The head of a floor-standing bath mixer, carrying its valves and fixed spout. Heights are above its seat on the column, distances from the column's axis, in mm.
- Below: 42.4 column with M36 x 1.25 stud, 9 long; inside it, two M15 x 1 supply nipples at ±8.75, 1 toward arm, under 14 x 14 check valves.
- Lever side, height 47: 35 mm cartridge, base at 8, nut M36 x 1.25; inlets 6.7 below and 6.7 either side, outlet 7 above, pegs at ±13, 0.5 below.
- Same side, height 110: M22 x 1 diverter, 20 then 16 across, from 26 to -21.
- Opposite side, height 110: downward M12 x 1 hose outlet at 48; cradle on two M4 screws, 20 apart, at 60.
- Front: downward M28 x 1 aerator at 224, seat at height 204.
- 6 bar, 70 °C; 150 N at top or spout end.
- 5,000 a year.

Six water connections and a long spout in one pressure-tight piece call for a casting: brass CC754S round sand cores, then machined, polished and chromed. A separate spout would put a sealed joint where 150 N at its end bends most.

The outside continues the column's 42.4 mm. The side bosses stand square to the spout's middle plane, so the mould parts there, and they carry 1 degree of draft.

Cores form two chambers: cartridge to diverter, and diverter to aerator. The spout's walls are 4 mm and its roof 3 mm. Straight ways are drilled: 10 mm for the supplies and the shower arm, 7.5 mm for the cartridge's ports. The arm's way is blind, so the cradle's screws sit in dry metal.

The spout's flanks fall away too soon to surround an M28 thread, so a 34 mm boss carries it for five full turns. The column and the cartridge nut share the M36 x 1.25 thread, so one tap size cuts both.

A square edge at the mouth of a bore can shave an O-ring and let it leak, so the diverter's and the supplies' bores start with a lead-in. The diverter's 20 mm bore takes rings 20.6 mm across; its lead-in starts 17.5 mm from the axis, 21 mm wide, and narrows at 20 degrees to the bore. It is 1.4 mm long and ends 0.3 mm short of the outer ring's groove. The supplies' 15.5 mm bores, which start at height 13, take rings of 16.1 mm; their lead-ins open to 16.3 mm at 30 degrees. Each is 0.7 mm long and ends short of the ring's groove, which starts 1 mm inside the bore.

The part in FreeCAD (millimetres):

```python
"""Body."""

import FreeCAD as App
import Part
from FreeCAD import Vector
from math import radians, tan

HEIGHT, SEAM, REACH = 891, 678, 224
DRAFT = tan(radians(1))
M36 = 36
M28 = 28
M22 = 22
M15 = 15
M12 = 12
FINE = 1
M36_PITCH = 1.25
GLAND_DEPTH = 1.2
COLUMN_D = 42.4
SLEEVE_THREAD = 9
TOP, LEVER_Z, DIVERTER_Z, SEAM_CHAMFER = HEIGHT - SEAM, 47, 110, 0.5
SPOUT_ROOT_R, SPOUT_NOSE_R, SPOUT_L, BLEND = 21, 19.5, 242, 3
BOSS_D, BOSS_Y, NECK_D, NECK_Y, ARM_D, ARM_Y, OUTLET_Y = 40, 46, 28, 26, 32, -60, -48
WALL, ROOF, THROAT_H, THROAT_W, GALLERY_D, PARTITION = 3.5, 3, 4, 24, 24, 4
MIXED_ZONE, SPOUT_ZONE, LEAD_IN = (4, 12.5), (-13, -3.5), 2.6
AERATOR_SEAT, AERATOR_MOUTH, AERATOR_BOSS_D = 9, 17.5, 34  # seat and mouth are depths under the top
AERATOR_PORT = 21
AERATOR_RELIEF = 3.5
AERATOR_RELIEF_D = 28.2
RECESS, RECESS_D, TAP_DEPTH, CARTRIDGE_BORE = 13, 34.9, SLEEVE_THREAD + 1.5 * M36_PITCH, 35
SUPPLIES, SUPPLY_SEAL_D, SUPPLY_SEAL, SUPPLY_THREAD = [(8.75, -1), (-8.75, -1)], 15.5, 4, 10
CHECK_D, CHECK_L, CHECK_PLAY = 14, 14, 1  # DN10 push-in check valve
PORT_D, WAY_D, WAY_RISE = 7.5, 10, 2  # drilled waterways; the arm's lies above its axis
DIVERTER_BORE, DIVERTER_THREAD, ARM_BORE, ARM_BORE_END = 20, 6, 16, -23
DIVERTER_LEAD = (M22 - FINE - DIVERTER_BORE) / 2 / tan(radians(20))  # length of the lead-in from the core hole
SUPPLY_MOUTH_D = 16.3  # clears the nipple's O-ring, 16.1 across
SUPPLY_CONE = SUPPLY_MOUTH_D / 2 / tan(radians(30))  # height of the lead-in's cone to its point
OUTLET_SEAT, OUTLET_SPOT_D, OUTLET_GLAND_D, OUTLET_STUD = 11, 21.5, 15.5, 8.5
SCREWS = [(-10, 0), (10, 0)]
SCREW_D = 4
SCREW_L = 12
SCREW_TOP = 5
FLOOR_Y = 8
SHOULDER = 28
INLETS, MIXED_PORT, PEGS, PEG_D, PEG_L = [(-6.7, -6.7), (6.7, -6.7)], (0, 7), [(-13, -0.5), (13, -0.5)], 4, 2
PIVOT_Y = FLOOR_Y + SHOULDER


def place(x, y, z=0, flip=0):
    """A placement at a point, turned about x by flip degrees."""
    return App.Placement(Vector(x, y, z), App.Rotation(Vector(1, 0, 0), flip))


def side(z, y=0):
    """A plane on a level axis at height z, facing the lever's side, with its own y upward."""
    return App.Placement(Vector(0, y, z), App.Rotation(Vector(0, 1, 1), 180))


def turned(*profile, at=App.Placement()):
    """A round solid about z from a closed row of (diameter, z)."""
    points = [Vector(d / 2, 0, z) for d, z in profile]
    face = Part.Face(Part.makePolygon(points + points[:1]))
    solid = face.revolve(Vector(0, 0, 0), Vector(0, 0, 1), 360)
    solid.Placement = at
    return solid


def steps(start, *rows, at=App.Placement()):
    """A stepped round solid about z from start through rows of (diameter, z where it ends)."""
    starts = [start, *(z for _, z in rows)]
    corners = [p for (d, z), z0 in zip(rows, starts) for p in ((d, z0), (d, z))]
    return turned((0, start), *corners, (0, rows[-1][1]), at=at)


def drilled(d, depth, at=App.Placement()):
    """A hole down from z = 0 that ends in the point of a 140 degree drill."""
    return turned((0, 0), (d, 0), (d, -depth), (0, -depth - d / 2 * tan(radians(20))), at=at)


def above(z):
    """All the space over height z."""
    return Part.makeBox(3 * SPOUT_L, 3 * SPOUT_L, 2 * COLUMN_D, Vector(-1.5 * SPOUT_L, -1.5 * SPOUT_L, z))


def spout(inset, length):
    """The spout's cone, round about the top face's middle line."""
    end_r = SPOUT_ROOT_R + (SPOUT_NOSE_R - SPOUT_ROOT_R) * length / SPOUT_L
    return Part.makeCone(SPOUT_ROOT_R - inset, end_r - inset, length, Vector(0, 0, TOP), Vector(-1, 0, 0))


def aerator_boss():
    """Carries the aerator's thread all round, where the spout's flanks fall away."""
    # deep enough for five full turns below the tap's run-out
    boss = turned((0, 0), (AERATOR_BOSS_D, 0), (AERATOR_BOSS_D, -AERATOR_MOUTH), (0, -AERATOR_MOUTH - 1),
                  at=place(-REACH, 0, TOP))
    rim = [e for e in boss.Edges if all(abs(v.Z - TOP + AERATOR_MOUTH) < 0.001 for v in e.Vertexes)]
    return boss.makeFillet(2, rim)


def body_outside():
    """The outer shape."""
    part = Part.makeCylinder(COLUMN_D / 2, TOP + COLUMN_D)
    for z, d, y in ((LEVER_Z, BOSS_D, BOSS_Y), (DIVERTER_Z, NECK_D, NECK_Y), (DIVERTER_Z, ARM_D, ARM_Y)):
        part = part.fuse(turned((0, 0), (d + 2 * DRAFT * abs(y), 0), (d, y), (0, y), at=side(z)))
    part = part.fuse(spout(0, SPOUT_L))
    part = part.makeFillet(BLEND, [e for e in part.Edges if isinstance(e.Curve, Part.BSplineCurve)])
    part = part.fuse(aerator_boss())
    flanks = [e for e in part.Edges
              if e.CenterOfMass.x < AERATOR_BOSS_D - REACH and isinstance(e.Curve, Part.BSplineCurve)]
    part = part.makeFillet(2, flanks)
    nose = Part.makeSphere(SPOUT_NOSE_R, Vector(-SPOUT_L, 0, TOP), Vector(-1, 0, 0), -90, 90, 360)
    return part.fuse(nose).cut(above(TOP))


def chamber(r, z0, z1):
    """An upright round chamber with rounded ends."""
    solid = Part.makeCylinder(r, z1 - z0, Vector(0, 0, z0))
    return solid.makeFillet(2, [e for e in solid.Edges if isinstance(e.Curve, Part.Circle)])


def body_waterways():
    """The cored chambers: cartridge to diverter, and diverter to aerator."""
    inner_r, gap = COLUMN_D / 2 - WALL, GALLERY_D / 2 + PARTITION
    lower = chamber(inner_r, LEVER_Z + MIXED_PORT[1] - 2.5, DIVERTER_Z - gap)
    upper = chamber(inner_r, DIVERTER_Z + gap, TOP)
    part = lower.cut(steps(FLOOR_Y - WALL, (CARTRIDGE_BORE + 2 * WALL, BOSS_Y), at=side(LEVER_Z))).fuse(upper)
    for (y0, y1), way, bore in ((MIXED_ZONE, -1, DIVERTER_BORE), (SPOUT_ZONE, 1, ARM_BORE)):
        width, height = GALLERY_D - PARTITION, 2 * gap - GALLERY_D / 2
        gallery = Part.makeCylinder(GALLERY_D / 2, y1 - y0, Vector(0, y0, DIVERTER_Z), Vector(0, 1, 0))
        passage = Part.makeBox(width, y1 - y0, height, Vector(-width / 2, y0, DIVERTER_Z + way * gap - height / 2))
        part = part.fuse(gallery.fuse(passage).removeSplitter())
        part = part.fuse(turned((0, 0), (bore + 2, 0), (bore - 1, -LEAD_IN), (0, -LEAD_IN), at=side(DIVERTER_Z, y0)))  # leads an O-ring in
    part = part.fuse(spout(WALL + 0.5, REACH - M28 / 2 - PARTITION))
    x0, x1, r, z = -SPOUT_L, SPOUT_L - 2 * REACH, THROAT_W / 2, TOP - ROOF
    outline = Part.Wire([
        Part.LineSegment(Vector(x0, -r, z), Vector(x1, -r, z)).toShape(),
        Part.Arc(Vector(x1, -r, z), Vector(x1 + r, 0, z), Vector(x1, r, z)).toShape(),
        Part.LineSegment(Vector(x1, r, z), Vector(x0, r, z)).toShape(),
        Part.Arc(Vector(x0, r, z), Vector(x0 - r, 0, z), Vector(x0, -r, z)).toShape(),
    ])
    throat = Part.Face(outline).extrude(Vector(0, 0, -THROAT_H))
    return part.fuse(throat).cut(above(TOP - ROOF)).removeSplitter()


CHECK_Z = RECESS + SUPPLY_THREAD + CHECK_PLAY
SUPPLY_PORT = [(SUPPLY_SEAL_D, RECESS + SUPPLY_SEAL), (M15, RECESS + SUPPLY_THREAD + 1.5), (CHECK_D, CHECK_Z + CHECK_L),
               (CHECK_D - 0.5, CHECK_Z + CHECK_L + 0.5)]
OUTLET_PORT = [(OUTLET_SPOT_D, -OUTLET_SEAT), (OUTLET_GLAND_D, GLAND_DEPTH - OUTLET_SEAT), (M12, OUTLET_STUD + 2 - OUTLET_SEAT),
               (M12 - FINE, WAY_RISE + WAY_D / 2 + 0.5)]
RISER_TOP = LEVER_Z + INLETS[0][1] + 3
PORT_DEPTH, MIXED_DEPTH, PEG_DEPTH = FLOOR_Y + 2, WALL + 2, PEG_L + 0.5
NUT_TAP, DIVERTER_TAP, DIVERTER_CORE_HOLE = BOSS_Y - PIVOT_Y + 2 * M36_PITCH, DIVERTER_THREAD + 1, DIVERTER_THREAD + 2.5
SCREW_TAP, SCREW_CORE_D, SCREW_CORE = SCREW_L - SCREW_TOP + 1.5, 3.3, SCREW_L - SCREW_TOP + 3

part = body_outside().cut(body_waterways())
bottom = min(part.Faces, key=lambda f: f.CenterOfMass.z)
part = part.makeChamfer(SEAM_CHAMFER, bottom.Edges)

# M36 x 1.25 for the column, and two ports for M15 x 1 supply hoses with DN10 check valves
part = part.cut(steps(0, (M36, TAP_DEPTH), (RECESS_D, RECESS)))
for x, y in SUPPLIES:
    part = part.cut(steps(RECESS, *SUPPLY_PORT, at=place(x, y)))
    part = part.cut(turned((0, RECESS), (SUPPLY_MOUTH_D, RECESS), (0, RECESS + SUPPLY_CONE), at=place(x, y)))  # leads an O-ring in
    part = part.cut(drilled(WAY_D, RISER_TOP, at=place(x, y, flip=180)))

# Seat of the 35 mm cartridge, which is also the core hole of the nut's M36 x 1.25 (minor diameter 8H)
part = part.cut(steps(FLOOR_Y, (CARTRIDGE_BORE, BOSS_Y - NUT_TAP), (M36, BOSS_Y), at=side(LEVER_Z)))
for spots, d, depth in ((INLETS, PORT_D, PORT_DEPTH), ([MIXED_PORT], PORT_D, MIXED_DEPTH), (PEGS, PEG_D + 0.2, PEG_DEPTH)):
    for x, y in spots:
        part = part.cut(drilled(d, depth, at=side(LEVER_Z, FLOOR_Y) * place(x, y)))

# Diverter's seat with a lead-in for its O-rings, and the blind waterway from it to the hose outlet
part = part.cut(turned((0, ARM_BORE_END), (ARM_BORE, ARM_BORE_END), (ARM_BORE, sum(SPOUT_ZONE) / 2), (DIVERTER_BORE, sum(SPOUT_ZONE) / 2),
                       (DIVERTER_BORE, NECK_Y - DIVERTER_CORE_HOLE - DIVERTER_LEAD), (M22 - FINE, NECK_Y - DIVERTER_CORE_HOLE),
                       (M22 - FINE, NECK_Y - DIVERTER_TAP), (M22, NECK_Y - DIVERTER_TAP), (M22, NECK_Y), (0, NECK_Y),
                       at=side(DIVERTER_Z)))
part = part.cut(drilled(WAY_D, ARM_BORE_END - OUTLET_Y, at=side(DIVERTER_Z + WAY_RISE, ARM_BORE_END)))
part = part.cut(steps(-ARM_D, *OUTLET_PORT, at=place(0, OUTLET_Y, DIVERTER_Z)))
for x, y in SCREWS:  # M4 for the cradle, in the arm's dry end
    end = side(DIVERTER_Z, ARM_Y)
    part = part.cut(steps(0, (SCREW_D, SCREW_TAP), at=end * place(x, y)))
    part = part.cut(drilled(SCREW_CORE_D, SCREW_CORE, at=end * place(x, y, flip=180)))

# Seat of the M28 x 1 aerator; the tap's lead runs out in a relief
part = part.cut(steps(-COLUMN_D, (AERATOR_RELIEF_D, -AERATOR_MOUTH), (M28, -AERATOR_SEAT - AERATOR_RELIEF),
                      (AERATOR_RELIEF_D, -AERATOR_SEAT), (AERATOR_PORT, -ROOF - 1), at=place(-REACH, 0, TOP)))

result = part
Part.show(result)
```
